We need the four left legs of a toy tarantula as one fixed piece, 300,000 a year. They are for show and must never touch the glass, even when the tail dips 1 mm.

Datum: glass z 0, x to the spider's left, head toward −y; mm.
- Pan: a rim notch, y −12.65 to 9.15, sill at z 6; a rib at y −2, topped at z 6; a 4.0 post at (8.3, −2), up to z 8.8.
- Shell: closes at z 9 and presses down along y −2 from x 3.6 to 13.1. Its knuckles end 19.6 from (0, −2), chamfered 0.6 underneath. A gate stub up to 0.5 long sticks out there at y −2.
- The right-hand legs begin across x 0.

Pack room: x to 57, y −62 to 48, z to 30. A fist pulls outward with 70 N at z 18; a child lifts one tip with 5 N.

The fist decides the root. I join the legs in a flat web 3 mm thick and 21.5 wide. At z 18 the pull acts 10.5 mm above the web's middle: 70 × 10.5 / 32 mm³ = 23 MPa. PP yields at about 30 and bends far before it breaks, so I accept that for a rare grab. The piece is injection moulded.

The web lies on sill and rib, and its 3.9 mm hole presses onto the post. It is weakest there and may yield.

The legs arch to knees about 20 mm up and come down to blunt tips at least 2 mm clear of the glass. The mould parts along that arch, and a slot cores each leg from below. The side walls thin from 1.7 mm at the root to 0.9 at the tip.

The legs start 0.3 mm outside the knuckles, and a relief 3.6 mm wide makes that 0.7 at the gate stub.

The part in FreeCAD (millimetres):

```python
"""Left legs."""

import math

import FreeCAD as App
import Part
from FreeCAD import Vector

RIM_Z = 9.0  # the seam between shell and pan
TALL = 30.0  # higher than the toy
DRAFT = 0.6  # degrees, on the web's edge, the legs' root faces and the gate relief
LEAN = 3.0  # degrees, on sculpted and textured walls
FULLNESS = 2.2  # of a vaulted section: 2 is an ellipse, 3 a full shoulder
SINK = 0.3  # sculpted bodies are widest this far under their parting
LEAD_IN = 0.3
HAIR_PITCH, HAIR_WIDTH, HAIR_DEPTH = 1.25, 0.5, 0.1
HAIR_SWEEP = 0.8  # how far a herringbone's arms run toward the tip, in half widths
CREASE_DEPTH, SEGMENT_SWELL = 0.08, 0.05  # in half widths
HIP_FAN = (-26, 24)  # bearings of the first and last hip from +x
HIP_RELIEF = 0.6
LEGS = [
    dict(rows=[(15, -7.5, 2.8, 3.6), (19, -11, 2.8, 3.7), (23, -16, 2.9, 3.7), (25.8, -23, 3.0, 3.8), (26.9, -31, 3.1, 3.8), (26.2, -39, 3.0, 3.5), (24.7, -47, 2.6, 3.0), (23.1, -54.5, 1.6, 1.9)], nose=3.5, creases=[14.5, 25.5, 37], solid=4.0),
    dict(rows=[(16.5, -4.6, 3.0, 3.6), (23.5, -5.5, 3.0, 3.8), (30.5, -6, 3.1, 3.9), (36.4, -9, 3.3, 4.0), (41.2, -15, 3.4, 3.9), (45.4, -22, 3.2, 3.6), (49.2, -31.8, 2.2, 2.3)], nose=3.5, creases=[14, 25, 35.5], solid=3.5),
    dict(rows=[(16.5, -1.4, 3.0, 3.6), (23, 1.8, 3.2, 4.0), (29.6, 6.3, 3.1, 4.0), (36.5, 10.6, 3.0, 3.9), (43.2, 15, 2.9, 3.6), (49.2, 20, 2.3, 2.6)], nose=3.5, creases=[14.5, 24, 31.5], solid=3.5),
    dict(rows=[(14.8, 2.2, 2.9, 3.6), (20.2, 8.7, 3.1, 4.0), (24.8, 15.5, 3.1, 4.0), (29.2, 22.2, 3.1, 3.9), (34, 30, 2.9, 3.6), (39.3, 39.5, 2.1, 2.4)], nose=3.5, creases=[17, 27, 36.5], solid=3.5),
]
LEG_SECTIONS = [(0, 4.0, 1.7, 1.7), (0.2, 3.9, 1.6, 1.6), (0.45, 2.2, 1.2, 0.9), (0.7, 1.4, 1.0, 1.1), (1, 0.6, 0.9, 1.1)]
LEAST_WALL = 0.8  # over a slot, square to the skin and with its hair grooves
SLOT_FOOT, SLOT_DRAFT = 5.5, 1.0  # a leg's slot is cut from so far under the parting, with this draft
RUN_OUT = 1.4  # at the root the slot's roof climbs from the web's underside by so much a millimetre
CHANNEL_END = 1.5
CHANNEL_STEP = 2.0  # between its sections
PAD_D, PAD_RISE, PAD_AT = 1.2, 0.15, (0.26, 0.48, 0.7)  # ejector pads in the slots, at these shares of a leg
WAIST_Y = -2.0
HIP_R, HIP_GAP = 19.6, 0.3  # the shell's hips end here, and the legs begin
ARCH = [(17, -2.8), (24, 2.8), (29, 5.9), (35, 7.7), (41, 6.4), (48, 1.2), (53, -3.6), (57, -5.8), (66, -7)]  # radius, rise over the seam
ARCH_REACH = [(-90, 0.98), (-60, 0.98), (-25, 1.0), (20, 0.96), (50, 1.07), (90, 1.07)]  # bearing from +x, stretch of the arch that way
WEB_T = 3.0
WEB_Z = RIM_Z - WEB_T
WEB_R = 21.4  # the legs are solid up to here, and their bellies are flush with the web
WEB_FRONT, WEB_BACK = -12.5, 9.0
ROOT_FILLET = 0.8  # where the legs rise from the web
SHOULDER_X, TONGUE_X, TONGUE_HALF = 14.0, 3.6, 1.6
HEEL = [(18, -4), (21.1, -4), (22.3, 0.4), (22.4, 1.5), (22.1, 2.2), (18, 2.2)]  # ties the legs' roots together: radius, rise over the seam
STUB_ROOM, STUB_W, STUB_R = 0.7, 3.6, 0.4  # a relief in the heel, so far from the hips' end, clears the stub of the shell's gate
MARK_AT, MARK_D, MARK_DEPTH = (15.0, -0.8), 4.2, 0.15  # ejector mark
SOCKET_OD = 4.0
POST_AT = (8.3, WAIST_Y)  # the pan's post, which the web is pressed onto
POST_TIGHT = 0.1  # the web's hole is so much smaller than the post, which has no draft there


def slope(degrees):
    return math.tan(math.radians(degrees))


def blend(knots, rows, at):
    """The row at `at`, on a smooth curve through rows that stand at the knots."""
    k = min(max(sum(knot <= at for knot in knots) - 1, 0), len(knots) - 2)
    step = knots[k + 1] - knots[k]
    t = (at - knots[k]) / step

    def rate(i):
        a, b = max(i - 1, 0), min(i + 1, len(knots) - 1)
        return [(q - p) / (knots[b] - knots[a]) * step for p, q in zip(rows[a], rows[b])]

    return [(1 + 2 * t) * (1 - t) ** 2 * a + t * (1 - t) ** 2 * p + t * t * (3 - 2 * t) * b + t * t * (t - 1) * q for a, b, p, q in zip(rows[k], rows[k + 1], rate(k), rate(k + 1))]


def look_up(rows, at):
    """The rest of the row whose first number is `at`."""
    return blend([row[0] for row in rows], rows, at)[1:]


def run(rows):
    """The distance of each row from the first, in plan."""
    distances = [0]
    for a, b in zip(rows, rows[1:]):
        distances.append(distances[-1] + math.dist(a[:2], b[:2]))
    return distances


def vault(angle, half, high):
    """Across and up of a point on a vaulted section; 0 and 180 degrees are its feet."""
    c, s = math.cos(math.radians(angle)), abs(math.sin(math.radians(angle)))
    r = (abs(c) ** FULLNESS + s**FULLNESS) ** (-1 / FULLNESS)
    return (half - slope(LEAN) * high * r * s) * r * c, high * r * s


def curve(points):
    spline = Part.BSplineCurve()
    spline.interpolate(Points=points, Parameters=[float(k) for k in range(len(points))])
    return spline.toShape()


def polygon(points):
    return Part.makePolygon([*points, points[0]])


def inset(points, by):
    """The corners of a convex, counterclockwise polygon whose sides have moved inward."""
    corners = []
    for before, point, after in zip(points[-1:] + points[:-1], points, points[1:] + points[:1]):
        u, v = (point - before).normalize(), (after - point).normalize()
        corners.append(point + (v - u) * (by / u.cross(v).z))
    return corners


def rounded_rectangle(at, z, width, height, radius):
    arcs = []
    for k, (i, j) in enumerate([(1, 1), (-1, 1), (-1, -1), (1, -1)]):
        centre = Vector(at[0] + i * (width / 2 - radius), at[1] + j * (height / 2 - radius), z)
        arcs.append(Part.makeCircle(radius, centre, Vector(0, 0, 1), 90 * k, 90 * k + 90))
    edges = []
    for arc, following in zip(arcs, arcs[1:] + arcs[:1]):
        edges += [arc, Part.makeLine(arc.Vertexes[-1].Point, following.Vertexes[0].Point)]
    return Part.Wire(edges)


def post(at, z0, z1, d, draft=0.0):
    """An upright round post, d across at z0, that widens toward z1 by its draft."""
    high, base, way = abs(z1 - z0), Vector(at[0], at[1], z0), Vector(0, 0, 1 if z1 > z0 else -1)
    return Part.makeCone(d / 2, d / 2 + high * slope(draft), high, base, way) if draft else Part.makeCylinder(d / 2, high, base, way)


def lead_in(at, z, d, way):
    """The countersink at the mouth of a hole that runs from z up (way 1) or down (way -1)."""
    return post(at, z + way * 2 * LEAD_IN, z, d - 2 * LEAD_IN, 45)


def fan(section, bearings=HIP_FAN):
    """A section of radii and rises, swept round the waist from one bearing to the other."""
    first, last = bearings
    c, s = math.cos(math.radians(first)), math.sin(math.radians(first))
    face = Part.Face(polygon([Vector(radius * c, WAIST_Y + radius * s, RIM_Z + rise) for radius, rise in section]))
    return face.revolve(Vector(0, WAIST_Y, 0), Vector(0, 0, 1), last - first)


RING = range(0, 181, 18)


def arch_radius(radius, bearing, power=1):
    """A radius of the arch as stretched along a bearing."""
    return HIP_R + (radius - HIP_R) * look_up(ARCH_REACH, bearing)[0] ** power


def arch_level(x, y):
    """The height of the legs' parting."""
    radius = arch_radius(math.hypot(x, y - WAIST_Y), math.degrees(math.atan2(y - WAIST_Y, x)), -1)
    return RIM_Z + look_up(ARCH, max(radius, ARCH[0][0]))[0]


def limb_length(limb):
    return run(limb["rows"])[-1]


def limb_row(limb, along):
    return blend(run(limb["rows"]), limb["rows"], along)


def limb_point(limb, level, along, across, up):
    """The point at a distance from a limb's root, to the left of its middle, and over its parting."""
    (x, y, *_), ahead = limb_row(limb, along), limb_row(limb, along + 0.1)
    heading = math.atan2(ahead[1] - y, ahead[0] - x)
    x, y = x - across * math.sin(heading), y + across * math.cos(heading)
    return Vector(x, y, level(x, y) + up)


def rounding(left, nose):
    """The share of its size that a limb keeps so far from its end."""
    return math.sqrt(1 - (1 - left / nose) ** 2) if left < nose else 1


def hair_rings(limb):
    """The rings of a limb's skin: distance from the root, herringbone sweep, share of the full size, groove depth."""
    length, nose = limb_length(limb), limb["nose"]
    stops = [0, *limb["creases"], length - 0.3 * nose]
    for start, stop in zip(stops, stops[1:]):
        yield start, 0, 1 - CREASE_DEPTH * bool(start), 0
        count = round((stop - start) / HAIR_PITCH)
        for k in range(1, count):
            middle = start + (stop - start) * k / count
            size = 1 - SEGMENT_SWELL * (1 - k / count) ** 2 * bool(start)
            sweep = min(HAIR_SWEEP * limb_row(limb, middle)[2], 1.5 * (middle - start), 0.55 * (stop - middle))
            yield middle - HAIR_WIDTH / 2, sweep, size, 0
            yield middle, sweep, size, HAIR_DEPTH
            yield middle + HAIR_WIDTH / 2, sweep, size, 0
    for left in (0.3, 0.18, 0.09, 0.035, 0.008):
        yield length - left * nose, 0, 1, 0


def leg_section(leg, along):
    """A leg's belly, side wall and roof."""
    return look_up(LEG_SECTIONS, along / limb_length(leg))


def limb_skin(limb, level):
    """A limb's outside, with its creases and herringbone hair, and its round belly."""

    def point(along, sweep, size, groove, angle, way):
        along += sweep * abs(math.cos(math.radians(angle)))
        size *= rounding(limb_length(limb) - along, limb["nose"])
        _, _, half, high = limb_row(limb, along)
        deep = high + SINK if way > 0 else leg_section(limb, along)[0]
        across, up = vault(angle, (half - groove / 3) * size, (deep - groove) * size)
        return limb_point(limb, level, along, across, way * up - SINK)

    rings = []
    for ring in hair_rings(limb):
        back = [point(*ring, angle, 1) for angle in RING]
        belly = [point(*ring, angle, -1) for angle in range(180, -1, -30)]
        rings.append(Part.Wire([curve(back), curve(belly)]))
    return Part.makeLoft(rings, True, True)


def channel_rings(first, last):
    """The rings of a channel that is rounded at both ends: distance from the limb's root, share of the full size."""
    ends = [CHANNEL_END * share for share in (0.02, 0.15, 0.5)]
    straight = last - first - 2 * CHANNEL_END
    count = round(straight / CHANNEL_STEP)
    middle = [first + CHANNEL_END + straight * k / count for k in range(count + 1)]
    for along in [*(first + left for left in ends), *middle, *(last - left for left in reversed(ends))]:
        yield along, rounding(min(last - along, along - first), CHANNEL_END)


def slot_start(leg):
    """How far from its root a leg leaves the web."""
    return next(k / 4 for k in range(100) if math.dist(limb_row(leg, k / 4)[:2], (0, WAIST_Y)) > WEB_R)


def slot_roof(leg, along):
    """The height of a slot's roof over the parting."""
    return min(limb_row(leg, along)[3] - leg_section(leg, along)[2], RUN_OUT * (along - slot_start(leg)) - WEB_T)


def slot_ceiling(leg, along):
    """Across and up of the vault that a slot stays under: it leaves the least wall where the leg slopes, and behind its creases."""
    size = min(share for at, _, share, _ in hair_rings(leg) if abs(at - along) < CHANNEL_STEP)

    def section(at, angle):
        _, _, half, high = limb_row(leg, at)
        return vault(angle, half * size, (high + SINK) * size)

    def skin(at, angle):
        return limb_point(leg, arch_level, at, *section(at, angle))

    middle, step, line = limb_point(leg, arch_level, along, 0, 0), 0.1, []
    for angle in reversed(RING):
        point = skin(along, angle)
        normal = (skin(along + step, angle) - point).cross(skin(along, angle + step) - point).normalize()
        inner = 1 - LEAST_WALL / abs(normal.dot(point - middle))
        across, up = section(along, angle)
        line.append((inner * across, inner * up - SINK))
    return line


def leg_slot(leg):
    """The slot that cores a leg from below: a round roof on straight walls."""
    rings = []
    for along, size in channel_rings(slot_start(leg), limb_length(leg) - leg["solid"]):
        ceiling = slot_ceiling(leg, along)
        half = min(limb_row(leg, along)[2] - leg_section(leg, along)[1], -ceiling[0][0], ceiling[-1][0]) * size
        eaves = slot_roof(leg, along) - half - (1 - size) * CHANNEL_END
        foot = half + (eaves + SLOT_FOOT) * slope(SLOT_DRAFT)
        roof = [limb_point(leg, arch_level, along, across, min(eaves + up, *look_up(ceiling, across))) for across, up in (vault(angle, half, half) for angle in RING)]
        corners = [roof[-1], *(limb_point(leg, arch_level, along, side * foot, -SLOT_FOOT) for side in (-1, 1)), roof[0]]
        rings.append(Part.Wire([curve(roof), *(Part.makeLine(a, b) for a, b in zip(corners, corners[1:]))]))
    return Part.makeLoft(rings, True, True)


def hip_seat():
    """The room of the shell's hips over the webs; its rounded edge leaves the fillet at the legs' roots."""
    seat = post((0, WAIST_Y), RIM_Z, TALL, 2 * (HIP_R + HIP_GAP), DRAFT).rotated(Vector(0, WAIST_Y, 0), Vector(0, 0, 1), 180)
    return seat.makeFillet(ROOT_FILLET, [e for e in seat.Edges if e.CenterOfMass.z < RIM_Z + 0.1])


def stub_relief():
    """The room for the stub of the shell's gate, which widens upward."""
    high = TALL - RIM_Z
    grow = high * slope(DRAFT)
    at, z = (HIP_R, WAIST_Y), RIM_Z + HIP_RELIEF
    return Part.makeLoft([
        rounded_rectangle(at, z, 2 * STUB_ROOM, STUB_W, STUB_R),
        rounded_rectangle(at, z + high, 2 * (STUB_ROOM + grow), STUB_W + 2 * grow, STUB_R + grow),
    ], True, True)


def flat_web():
    """The web, with a round outer edge; it narrows downward."""
    narrow = WEB_T * slope(DRAFT)
    front, back = WAIST_Y - TONGUE_HALF, WAIST_Y + TONGUE_HALF
    outline = [(TONGUE_X, back), (TONGUE_X, front), (SHOULDER_X, WEB_FRONT), (2 * WEB_R, WEB_FRONT), (2 * WEB_R, WEB_BACK), (SHOULDER_X, WEB_BACK)]
    top = [Vector(x, y, RIM_Z) for x, y in outline]
    bottom = [point - Vector(0, 0, WEB_T) for point in inset(top, narrow)]
    web = Part.makeLoft([polygon(top), polygon(bottom)], True, True)
    return web.common(post((0, WAIST_Y), WEB_Z, RIM_Z, 2 * (WEB_R - narrow), DRAFT))


def cluster_skin():
    """The left cluster before it is cored: four legs on a flat web."""
    hole = SOCKET_OD - POST_TIGHT
    legs = [limb_skin(leg, arch_level) for leg in LEGS]
    part = legs[0].multiFuse([*legs[1:], fan(HEEL)])
    part = part.cut([post((0, WAIST_Y), WEB_Z, -TALL, 3 * WEB_R), hip_seat()])
    part = part.cut(stub_relief())
    part = part.fuse(flat_web()).removeSplitter()
    return part.cut([post(POST_AT, WEB_Z, RIM_Z, hole), lead_in(POST_AT, WEB_Z, hole, 1), post(MARK_AT, WEB_Z, WEB_Z + MARK_DEPTH, MARK_D)])


def cluster_channels():
    """The slots under the left legs, with their ejector pads."""
    channels = []
    for leg in LEGS:
        pads = []
        for along in (share * limb_length(leg) for share in PAD_AT):
            roof = [limb_point(leg, arch_level, at, 0, min(slot_roof(leg, at), *look_up(slot_ceiling(leg, at), 0))) for at in (along, along - PAD_D / 2, along + PAD_D / 2)]
            pads.append(post((roof[0].x, roof[0].y), min(point.z for point in roof) - PAD_RISE, TALL, PAD_D))
        channels.append(leg_slot(leg).cut(pads))
    return channels


def make_left_legs():
    return cluster_skin().cut(cluster_channels())


result = make_left_legs()
Part.show(result)
```
